Design the deck of a 6.9 m uncrewed boat; ten a year. Origin: crank line at the transom; x starboard, y forward, z up, mm.

- Deck top z 535, 952 wide to y 4050, then tapering to the bow (y 6747, z 470). Sides fall at 38° to the hull.
- It joins the hull's 8 mm sides and its transom, raked 16°.
- Five flush lids, 908 × 758, pitch 800, first centre y 300. Each seals 8 below its 5 mm skin, round an 820 × 660 opening.
- Latches 110 × 30 × 18 at x 0, y 700 to 3900. Hinges at x ±205 (first lid), ±310 (others).
- Bulkheads, 12 thick, at y 1500, 2300, 3100, 3900, 5200.
- Lifting eyes 56 × 12 at x ±425, y 3100.
- Drains, 20 diameter, at (±440, 78).
- A separate strip, 790 wide, bolts in at y 700.
- Nuts inside the transom, which the deck must clear: 38 across flats at x ±447, z 482 (vents); M5 at x 412, z 487 (lamp's foot).
- Port fittings: 48 diameter at (−530, 2000), (−760, 250); 80 at (−630, 52).

Sun and salt spray.

The lids must lie flush and stay dry below, so the deck needs gutters and raised coamings in one watertight piece. I shape it for a closed mould, which forms both faces; upright faces get 1 or 2° of draft and the general wall is 6 mm.

The material is down as bakelite, and that can't stay. Pressing it takes about 15 MPa, which on the deck's 8 m² is 120 MN, far beyond any moulding press, and it is brittle. Before the deck is made, the material must change to glass fibre in polyester resin, injected at low pressure into the closed mould, with a gelcoat against the sun.

Each gutter is 26 mm deep. Inside it a coaming, 10 mm wide, rises 13 mm from the floor to z 522, where it meets the seal. Channels 12 mm wide at x ±453 join the gutters and lead water aft to the drains. They widen at y 3100, where the lifting eyes come up.

Ribs 10 mm wide run under the seams: hinge screws need more depth than 6 mm, and four bulkheads meet them. Pockets take the latches.

Round the sides and transom a lip reaches 50 mm below the deck surface, to be bonded inside the hull. The strip at y 700 is cut out, leaving gutter floor on either side for its bolts.

The model, in build123d:

```python
"""Upper shell."""

import functools
import math
from build123d import *

ADD, CUT, KEEP = Mode.ADD, Mode.SUBTRACT, Mode.INTERSECT
SIDES = (1, -1)  # starboard, port


def sin(degrees):
    return math.sin(math.radians(degrees))


def cos(degrees):
    return math.cos(math.radians(degrees))


def tan(degrees):
    return math.tan(math.radians(degrees))


LENGTH, BEAM = 6900, 2260
RAKE = 16  # the transom leans aft
DECK_Z, DECK_HALF, DECK_END = 535, 476, 4050
FACET_SLOPE = 38
TIP = (0, round(LENGTH - DECK_Z * tan(RAKE)), 470)
CREASE_X, CREASE_Y = 776, 4175  # where the bow facet meets the side facet at the knuckle
KEEL_Z, PAD_HALF, BOTTOM_Z, DEADRISE = -360, 92, -334, 8
HULL_WALL, SHELL_WALL, DRAFT = 8, 6, 2
LIP_DEPTH, LIP_T, LIP_SWELL, LIP_GAP, LIP_YS = 50, 5, 2, 2, (-160, 6350)  # the deck's lip is bonded about 35 deep inside sides and transom, in a wedge of paste 2 to 15 thick
LIP_NOTCH_X, LIP_NOTCH_W, LIP_NOTCH_Z = 440, 84, 508  # it passes over the nuts of the vents and of the lamp's foot


def bottom_z(x, wall=0):
    """Height of the flat bottom panel, outside or (with the wall) inside."""
    return BOTTOM_Z + (abs(x) - PAD_HALF) * tan(DEADRISE) + wall / cos(DEADRISE)


STATIONS = [
    (-200, KEEL_Z, PAD_HALF, BOTTOM_Z, 907, bottom_z(907), 917, 1123, -78, BEAM / 2 + 3, 70),
    (400, KEEL_Z, PAD_HALF, BOTTOM_Z, 907, bottom_z(907), 917, 1121, -78, BEAM / 2 + 3, 75),
    (1000, KEEL_Z, PAD_HALF, BOTTOM_Z, 895, bottom_z(895), 908, 1104, -72, 1131, 85),
    (1650, KEEL_Z, PAD_HALF, BOTTOM_Z, 860, bottom_z(860), 882, 1066, -55, 1118, 100),
    (2300, KEEL_Z, PAD_HALF, BOTTOM_Z, 800, bottom_z(800), 838, 1008, -22, 1075, 135),  # forebody under the knuckle
    (2950, KEEL_Z, PAD_HALF, BOTTOM_Z, 715, bottom_z(715), 778, 930, 22, 1012, 195),
    (3570, KEEL_Z, PAD_HALF, BOTTOM_Z, 605, bottom_z(605), 700, 826, 72, 922, 265),
    (4175, KEEL_Z, PAD_HALF, BOTTOM_Z, 470, bottom_z(470), 598, 698, 120, 806, 335),
    (4850, KEEL_Z, PAD_HALF, BOTTOM_Z, 300, bottom_z(300), 460, 536, 168, 648, 375),
    (5620, -345, 40, -318, 130, -240, 276, 324, 225, 430, 415),
    (6240, -200, 12, -170, 44, -40, 112, 136, 290, 214, 465),
    (6550, 150, 6, 175, 22, 260, 44, 54, 360, 96, 490),
    (TIP[1], 410, 1.5, 418, 2, 428, 2.6, 3, 440, 5, 515),
]
STEM = 45
HATCHES, HATCH_PITCH, FIRST_SEAM = 5, 800, -100
SEAMS = [FIRST_SEAM + k * HATCH_PITCH for k in range(HATCHES + 1)]
BAYS = [y + HATCH_PITCH / 2 for y in SEAMS[:-1]]
STRIP, GUTTER_W, GUTTER_DEPTH, HATCH_GAP = 30, 920, 26, 6
GUTTER_L = HATCH_PITCH - STRIP
WELL_Z = DECK_Z - GUTTER_DEPTH - SHELL_WALL
OPENING, COAMING, DECK_RIB = (820, 660), 10, 10
LID_SKIN = 5
GASKET_T = 12
GASKET_SQUEEZE = 4
CHANNEL_W, CHANNEL_X = 12, 453  # joins the gutters along both sides, and leads them aft to a drain on each
DRAINS = [(side * 440, 78) for side in SIDES]
DRAIN_D = 20
BRIDGE_HALF = 395
SPLICE_HOLES = [(x * 25, y * 43) for x in SIDES for y in SIDES]
SPLICES = [(side * BRIDGE_HALF, SEAMS[1]) for side in SIDES]
EYE_X = 425
EYE_W = 56
FILLER_AT, STOP_AT, PORT_D = (-530, 2000), (-760, 250), 48  # the fuel filler and the stop button lie flush in the port facet
AIR_AT = (-630, 52)
AIR_D = 80
COAMING_Z = DECK_Z - LID_SKIN - GASKET_T + GASKET_SQUEEZE
HINGE_X = [205, 310, 310, 310, 310]
HINGE_HOLES = [(x, (STRIP + HATCH_GAP) / 2) for x in (-22, 22)]
LATCH_W = 110
LATCH_H = 18
LATCH_HOLE = 43
TRANSOM = Rot(90 + RAKE, 0, 0)
PLY = 12
BULKHEADS = [*SEAMS[2:], 5200]
FORWARD_EYES = [(side * EYE_X, DECK_Z) for side in SIDES]  # x, z in the plane of the third bulkhead; 7.4 kN each with the full payload


def shifted(points, by):
    return [(p[0] + by[0], p[1] + by[1]) for p in points]


def sized(points, d):
    return [(*p, d) for p in points]


def both(half):
    """An outline from its starboard half."""
    return [*half, *[(-p[0], *p[1:]) for p in half[::-1] if p[0]]]


def outline(points):
    """A face through (u, v) or (u, v, corner radius)."""
    with BuildSketch() as sketch:
        Polygon(*[p[:2] for p in points], align=None)
        for u, v, radius in (p for p in points if len(p) > 2):
            fillet(sketch.vertices().sort_by_distance((u, v, 0))[0], radius)
    return sketch.face()


def oblong(width, length, radius=0, at=(0, 0)):
    return [(at[0] + a * width / 2, at[1] + b * length / 2, *([radius] if radius else [])) for a, b in ((1, 1), (-1, 1), (-1, -1), (1, -1))]


def block(x, y, z, radius=0, mode=ADD):
    """A box between the given limits, with all edges rounded."""
    (x0, x1), (y0, y1), (z0, z1) = sorted(x), sorted(y), sorted(z)
    box = Solid.make_box(x1 - x0, y1 - y0, z1 - z0, Plane((x0, y0, z0)))
    add(box.fillet(radius, box.edges()) if radius else box, mode=mode)


def drill(holes, z0, z1, place=Location()):
    """Holes (x, y, d) along z."""
    add([Solid.make_cylinder(d / 2, z1 - z0, Plane((x, y, z0))).moved(place) for x, y, d in holes], mode=CUT)


def drafted(size, radius, at, z0, z1, draft=DRAFT, mode=ADD):
    """A rounded rectangle of that size at z0, which shrinks by the draft toward z1."""
    less = abs(z1 - z0) * tan(draft)
    ends = [Pos(*at, z) * outline(oblong(size[0] - 2 * k, size[1] - 2 * k, radius - k)).outer_wire() for z, k in ((z0, 0), (z1, less))]
    add(Solid.make_loft(ends, ruled=True), mode=mode)


def inset(line, wall):
    """A half section (x, z), from the keel up, moved inward by the wall."""
    ways = [(Vector(b) - Vector(a)).normalized() for a, b in zip(line, line[1:])]
    normals = [Vector(-w.Y, w.X) for w in ways]
    pairs = zip([Vector(-normals[0].X, normals[0].Y), *normals], [*normals, normals[-1]])
    moved = [Vector(p) + (a + b) * (wall / (1 + a.dot(b))) for p, (a, b) in zip(line, pairs)]
    return [(p.X if k else 0, p.Y) for k, p in enumerate(moved)]


def half_section(station, wall):
    y, keel, pad_x, pad_z, chine_x, chine_z, ledge_x, side_x, ledge_z, top_x, top_z = station
    above = [(chine_x, chine_z), (ledge_x, ledge_z), (side_x, ledge_z), (top_x, top_z)]
    if not wall:
        return y, [(0, keel), (0.96 * pad_x, (keel + pad_z) / 2), (pad_x, pad_z), *above]
    if y == TIP[1]:
        return y - STEM, [(0, keel), *[(x / 2, z) for x, z in above]]
    vee = pad_z - pad_x * (chine_z - pad_z) / (chine_x - pad_x)  # the keel pad is solid
    return y, inset([(0, vee), *above], wall)


def faired(halves):
    """A solid along the splines that these half sections control."""
    sections = [[(x, y, z) for x, z in both(half)] for y, half in halves]
    spans = len(sections) - 3
    lines = [Edge.make_bspline(points, [0, 0, 0, *range(spans + 1), spans, spans, spans], 3) for points in zip(*sections)]
    panels = [Face.make_surface_from_curves(a, b) for a, b in zip(lines, [*lines[1:], lines[0]])]
    ends = [Face(Wire.make_polygon(points)) for points in (sections[0], sections[-1])]
    return Solid(Shell(panels + ends)).fix()


@functools.cache
def hull_body(wall=0):
    """What lies within the hull lines and ahead of the transom, less that wall; it runs on up past the deck."""
    with BuildPart() as body:
        add(faired([(y, [*half, (half[-1][0], DECK_Z + 100)]) for y, half in (half_section(station, wall) for station in STATIONS)]))
        split(bisect_by=Plane(TRANSOM).offset(-wall), keep=Keep.BOTTOM)
    return body.part


def facet_z(x):
    return DECK_Z - (abs(x) - DECK_HALF) * tan(FACET_SLOPE)


def roof_planes():
    """The deck, the foredeck and the four facets."""
    tip = Vector(TIP)
    planes = [Plane((0, 0, DECK_Z)), Plane(origin=tip, z_dir=(0, DECK_Z - tip.Z, tip.Y - DECK_END))]
    for side in SIDES:
        corner, crease = Vector(side * DECK_HALF, DECK_END, DECK_Z), Vector(side * CREASE_X, CREASE_Y, facet_z(CREASE_X))
        planes += [Plane(origin=corner, z_dir=(side * sin(FACET_SLOPE), 0, cos(FACET_SLOPE))), Plane(origin=corner, z_dir=(crease - corner).cross(tip - corner) * side)]
    return planes


@functools.cache
def roof(drop=0):
    """What lies under those planes, each lowered by drop."""
    with BuildPart() as wedge:
        block((-BEAM, BEAM), (-500, LENGTH + 200), (-2500, 2 * DECK_Z))
        for plane in roof_planes():
            split(bisect_by=plane.offset(-drop), keep=Keep.BOTTOM)
    return wedge.part


def lip_section(station, out):
    """A face of the lip at a station: upright but for its draft, and that far outside the lip's foot."""
    y, half = half_section(station, HULL_WALL + LIP_GAP)
    low, high = (Vector(x, y, z) for x, z in half[-2:])
    foot = high
    if y < TIP[1] - STEM:
        foot = min((Axis(low, high - low).intersect(plane.offset(-LIP_DEPTH * plane.z_dir.Z)) for plane in roof_planes() if plane.z_dir.X >= 0), key=lambda p: p.Z)
    return y, [(max(foot.X + out + (z - foot.Z) * tan(math.copysign(DRAFT, out)), 1), z) for z in (KEEL_Z, DECK_Z + 100)]


def within_lip(out):
    """What lies inside that face of the lip, along both sides and across the transom."""
    heights = [(x, facet_z(x) - LIP_DEPTH) for x in (-BEAM / 2, -DECK_HALF, DECK_HALF, BEAM / 2)]
    foot = [Vector(x, (HULL_WALL + LIP_GAP) / cos(RAKE) - z * tan(RAKE) - out, z) for x, z in heights]
    up = Vector(0, -tan(math.copysign(DRAFT, out)), 1)
    with BuildPart() as room:
        add(faired([lip_section(station, out) for station in STATIONS]))
        for a, b in zip(foot, foot[1:]):
            split(bisect_by=Plane(origin=a, z_dir=up.cross(b - a)))
    return room.part


@functools.cache
def lip_band():
    """The room along both knuckles and the transom that the lip and its glue take."""
    with BuildPart() as band:
        block((-BEAM, BEAM), LIP_YS, (KEEL_Z + 100, DECK_Z + 50))
        add(roof(2), mode=KEEP)
        add(roof().moved(Pos(0, 0, -LIP_DEPTH)), mode=CUT)
        add(within_lip(-LIP_T), mode=CUT)
    return band.part


def deck_lip():
    with BuildPart() as lip:
        add(lip_band() & hull_body(HULL_WALL + LIP_GAP) & within_lip(LIP_SWELL))
        for side in SIDES:
            drafted((LIP_NOTCH_W, LIP_NOTCH_W), 6, (side * LIP_NOTCH_X, -LIP_NOTCH_Z * tan(RAKE)), DECK_Z - 2 * LIP_DEPTH, LIP_NOTCH_Z, mode=CUT)
    return lip.part


CHANNELS = [(side * CHANNEL_X, y, CHANNEL_W) for y in SEAMS[1:-1] for side in SIDES if y != BULKHEADS[2]]  # x, y, width
POCKET_W = 2 * (CHANNEL_X - EYE_X) + CHANNEL_W
CHANNELS += [(x, BULKHEADS[2], POCKET_W) for x, _ in FORWARD_EYES]  # here they widen, and a lifting eye stands in each


@functools.cache
def gutters():
    """The room that the five hatches and their latches take out of the deck."""
    with BuildPart() as room:
        for y in BAYS:
            drafted((GUTTER_W, GUTTER_L), 24, (0, y), DECK_Z + 1, DECK_Z - GUTTER_DEPTH)
            drafted([v + 2 * COAMING for v in OPENING], 40 + COAMING, (0, y), COAMING_Z, DECK_Z - GUTTER_DEPTH, -DRAFT, CUT)
            drafted(OPENING, 40, (0, y), COAMING_Z + 1, WELL_Z)
        for y in SEAMS[1:]:
            drafted((LATCH_W + 2, STRIP + 6), 3, (0, y), DECK_Z + 1, DECK_Z - LATCH_H)
        for x, y, width in CHANNELS:
            drafted((width, 3 * STRIP), 3, (x, y), DECK_Z + 1, DECK_Z - GUTTER_DEPTH)
        for x, _ in FORWARD_EYES:
            drafted((EYE_W + 2 * LIP_GAP, PLY + 2 * LIP_GAP), 2, (x, BULKHEADS[2]), DECK_Z - GUTTER_DEPTH + 1, WELL_Z)
    return room.part


@functools.cache
def bridge_room(gap=0):
    with BuildPart() as room:
        drafted((2 * (BRIDGE_HALF - gap), 8 * STRIP), 2, (0, SEAMS[1]), DECK_Z + 1, WELL_Z)
    return room.part


HINGES = [(side * x, y + (STRIP + HATCH_GAP) / 2) for x, y in zip(HINGE_X, SEAMS) for side in SIDES]
HINGE_PILOTS = [(x + dx, y - dy) for x, y in HINGES for dx, dy in HINGE_HOLES]
LATCH_PILOTS = [(side * LATCH_HOLE, y) for y in SEAMS[1:] for side in SIDES]
DECK_PILOT, HINGE_PILOT_DEPTH, LATCH_PILOT_DEPTH = 3.6, 17, 11
SPLICE_BOLTS = [hole for at in SPLICES for hole in shifted(SPLICE_HOLES, at)]
DECK_HOLES = [*[((x, y, DECK_Z), DECK_PILOT, HINGE_PILOT_DEPTH) for x, y in HINGE_PILOTS], *[((x, y, DECK_Z - LATCH_H), DECK_PILOT, LATCH_PILOT_DEPTH) for x, y in LATCH_PILOTS],
              *[((x, y, DECK_Z - GUTTER_DEPTH), d, SHELL_WALL + d / 2) for x, y, d in sized(DRAINS, DRAIN_D + 0.5) + sized(SPLICE_BOLTS, 6.6)]]  # mouth, d, depth
BRIDGE_HOLES = [hole for hole in DECK_HOLES if abs(hole[0][0]) < BRIDGE_HALF and abs(hole[0][1] - SEAMS[1]) < 2 * STRIP]
SHELL_HOLES = [hole for hole in DECK_HOLES if hole not in BRIDGE_HOLES]
FILLER, STOP, AIR = (Pos(x, y, facet_z(x)) * Rot(0, -FACET_SLOPE, 0) for x, y in (FILLER_AT, STOP_AT, AIR_AT))
FACET_HOLES = [(FILLER, PORT_D + 0.5), (STOP, PORT_D + 0.5), (AIR, AIR_D + 0.5)]


@functools.cache
def shell_moulding():
    with BuildPart() as shell:
        add(roof())
        add(roof(SHELL_WALL), mode=CUT)
        for y in BAYS:
            drafted((GUTTER_W + 2 * SHELL_WALL, GUTTER_L + 2 * SHELL_WALL), 24 + SHELL_WALL, (0, y), DECK_Z - 1, WELL_Z)
        for y in SEAMS:  # ribs, for the screws and the bulkheads
            drafted((2 * (BRIDGE_HALF - DECK_RIB) if y == SEAMS[1] else 2 * DECK_HALF + 100, DECK_RIB), 2, (0, y), DECK_Z - 1, WELL_Z, 1)
        for y in SEAMS[1:]:
            drafted((LATCH_W + 2 + 2 * SHELL_WALL, STRIP + 6 + 2 * SHELL_WALL), 8, (0, y), DECK_Z - 1, DECK_Z - LATCH_H - SHELL_WALL)
        for x, y, width in CHANNELS:
            drafted((width + 2 * SHELL_WALL, 3 * STRIP), 3, (x, y), DECK_Z - 1, WELL_Z)
        add(roof(), mode=KEEP)
        add(hull_body(), mode=KEEP)
        add(gutters(), mode=CUT)
        add(deck_lip())
    return shell.part


@functools.cache
def make_upper_shell():
    """Deck with its gutters and coamings, foredeck, facets and the lip round sides and transom in one moulding."""
    with BuildPart() as shell:
        add(shell_moulding())
        add(bridge_room(), mode=CUT)
        add([Solid.make_cylinder(d / 2, depth, Plane(mouth, z_dir=(0, 0, -1))) for mouth, d, depth in SHELL_HOLES], mode=CUT)
        for place, d in FACET_HOLES:
            drill([(0, 0, d)], -SHELL_WALL - 1, 1, place)
    return shell.part


result = make_upper_shell()
```
